We need 400 trays a year to hold the mains parts of a water purifier above its tubes. Sizes are in mm from the cabinet's centre at floor level, x forward, places as x/y.

The tray spans x=-283 (rear panel) to 190 (bulkhead), with its underside at z=1085 on a partition. Both panels have 5.6 mm locating holes at y=±100, z=1086. The rear panel's top flange reaches forward to x=-265, with its underside at z=1171.

A plastic cap closes the tray. Its two battens, 20 wide, rest at z=1176, y=±162. Their 4.8 mm screws, at x=-200 and 120, are driven from the bays below.

Inside lie a fan-cooled supply, 215 x 115 x 30, centred at -70/72 (M4 screws ±75/±25 from there); a board, 170 x 90, centred at -10/-85 (M3 at ±80 and 0/±40); and a ballast (M4 at 68/90, 162/90). Together they weigh under 2 kg. Cables leave through 22 mm grommets at -150/-16, -52/-16, 145/-16, 155/-70, 155/-118. The tray must be earthed.

Mains parts call for a tray that doesn't burn and can be earthed, so I bend it from 2 mm DC01 steel, laser cut and powder coated.

It is a trough with open ends, because the rear panel and the bulkhead close them. Inside it is 270 mm wide, which takes supply and board side by side with about 5 mm to each wall. Pegs 5 mm wide at both ends enter the panels' holes and place it for welding.

At z = 1,176 mm the walls turn outward into 40 mm wings for the battens. The cap's screws are thus driven from the bays, outside the mains space. The wings begin 7 mm ahead of the rear panel's flange. Behind them the walls reach only z = 1,169 mm and pass 2 mm below that flange.

The supply's fan needs air, so each wall has 24 slots beside it. They are 3.5 mm wide, too narrow for a finger, and start 25 mm above the tray's floor. A 5 mm hole near the rear takes the earth stud. The stud is pressed into the bare steel, and the powder coat follows only after welding, with the stud's thread masked.

The model, in build123d:

```python
"""Tray."""

from build123d import *

FRONT = 285
REAR = -FRONT
FRAME_T = 2
FRAME_TOP = 1176
BACK = REAR + FRAME_T
BULK_X = 190
PEG_W = 5
TAB_Y = 100
REAR_TOP = 1173
SHELL_X = BULK_X + FRAME_T
TRAY_Z, TRAY_HALF, TRAY_WING, WING_X = 1085, 137, 40, -258
TRAY_FLOOR = TRAY_Z + FRAME_T
BATTEN_Y = 162
BATTEN_SCREWS = (-200, 120)
GROMMET_HOLE = 22
CLINCH_HOLE = 5.4
STANDOFF_HOLE = 4.2
UV_OFF = 10
UV_D = 50
UV_X = BULK_X - UV_D / 2 - UV_OFF
UV_Y = -70
INLET_Z = 1132
PSU_AT = (-70, 72)
PSU_SCREWS = [(x, y) for x in (-75, 75) for y in (-25, 25)]
BALLAST_AT = (115, 90)
BALLAST_SCREW = 47
BOARD_AT = (-10, -85)
BOARD_HOLES = [(x, y) for x in (-80, 0, 80) for y in (-40, 40)]
EARTH_AT = (-235, -30)
REAR_TRUNK = -150
POWER_TRUNK = -52
FRONT_TRUNK = 145
TRUNK_Y = -16
TIES = {REAR_TRUNK: (1010, 920, 800, 690, 570, 430, 280, 205), POWER_TRUNK: (1010, 930, 820, 690, 600, 530, 420, 290, 210), FRONT_TRUNK: (990, 850, 700, 570, 470, 365)}
TRAY_GROMMETS = [*[(x, TRUNK_Y) for x in TIES], (UV_X, UV_Y), (UV_X, UV_Y - 48)]
X = Vector(1, 0, 0)
Y = Vector(0, 1, 0)
TRAY_PEGS = [(s * TAB_Y, TRAY_Z + FRAME_T / 2) for s in (-1, 1)]
BALLAST_SCREWS = [(BALLAST_AT[0] + s * BALLAST_SCREW, BALLAST_AT[1]) for s in (-1, 1)]


def rod(d, start, end):
    way = Vector(end) - Vector(start)
    return Solid.make_cylinder(d / 2, way.length, Plane(start, z_dir=way))


def block(low, high):
    return Solid.make_box(*(Vector(high) - Vector(low)), Plane(low))


def folded(plane, span, t, points, radii=None):
    """Bent sheet: its outer face runs through the points, with the metal on the left."""
    with BuildPart() as part:
        with BuildSketch(plane.offset(span[0])):
            with BuildLine():
                FilletPolyline(*points, radius=radii or 2 * t)
                offset(amount=t, side=Side.LEFT)
            make_face()
        extrude(amount=span[1] - span[0], dir=plane.z_dir)
    return part.part


def holes(plane, d, points, deep=4):
    return [rod(d, plane.from_local_coords((u, v, -deep)), plane.from_local_coords((u, v, deep))) for u, v in points]


def cut(*solids):
    add(list(solids), mode=Mode.SUBTRACT)


ACROSS = Plane((0, 0, 0), X, -Y)  # x and z, midway between the walls

floor, wing, t = Plane.XY.offset(TRAY_Z), TRAY_HALF + TRAY_WING, FRAME_T
trough = [(-TRAY_HALF, TRAY_Z), (TRAY_HALF, TRAY_Z)]
with BuildPart() as part:
    add(folded(Plane.YZ, (BACK, BULK_X), t, [(-TRAY_HALF, REAR_TOP - 2 * t), *trough, (TRAY_HALF, REAR_TOP - 2 * t)]))
    add(folded(Plane.YZ, (WING_X, BULK_X), t, [(-wing, FRAME_TOP - t), (-TRAY_HALF, FRAME_TOP - t), *trough, (TRAY_HALF, FRAME_TOP - t), (wing, FRAME_TOP - t)], [t, 2 * t, 2 * t, t]))
    add([block((REAR, y - PEG_W / 2, TRAY_Z), (SHELL_X, y + PEG_W / 2, TRAY_FLOOR)) for y, _ in TRAY_PEGS])
    cut(*holes(floor, GROMMET_HOLE, TRAY_GROMMETS), *holes(floor, STANDOFF_HOLE, [(BOARD_AT[0] + x, BOARD_AT[1] + y) for x, y in BOARD_HOLES]),
        *holes(floor, 4.5, [(PSU_AT[0] + x, PSU_AT[1] + y) for x, y in PSU_SCREWS]), *holes(floor, 5, [EARTH_AT]),
        *holes(floor, CLINCH_HOLE, BALLAST_SCREWS),
        *holes(Plane.XY.offset(FRAME_TOP), 6, [(x, s * BATTEN_Y) for x in BATTEN_SCREWS for s in (-1, 1)]))
    with BuildSketch(ACROSS), Locations((PSU_AT[0], INLET_Z)), GridLocations(10, 0, 24, 1):
        SlotOverall(40, 3.5, rotation=90)
    extrude(amount=TRAY_HALF, both=True, mode=Mode.SUBTRACT)

result = part.part
```
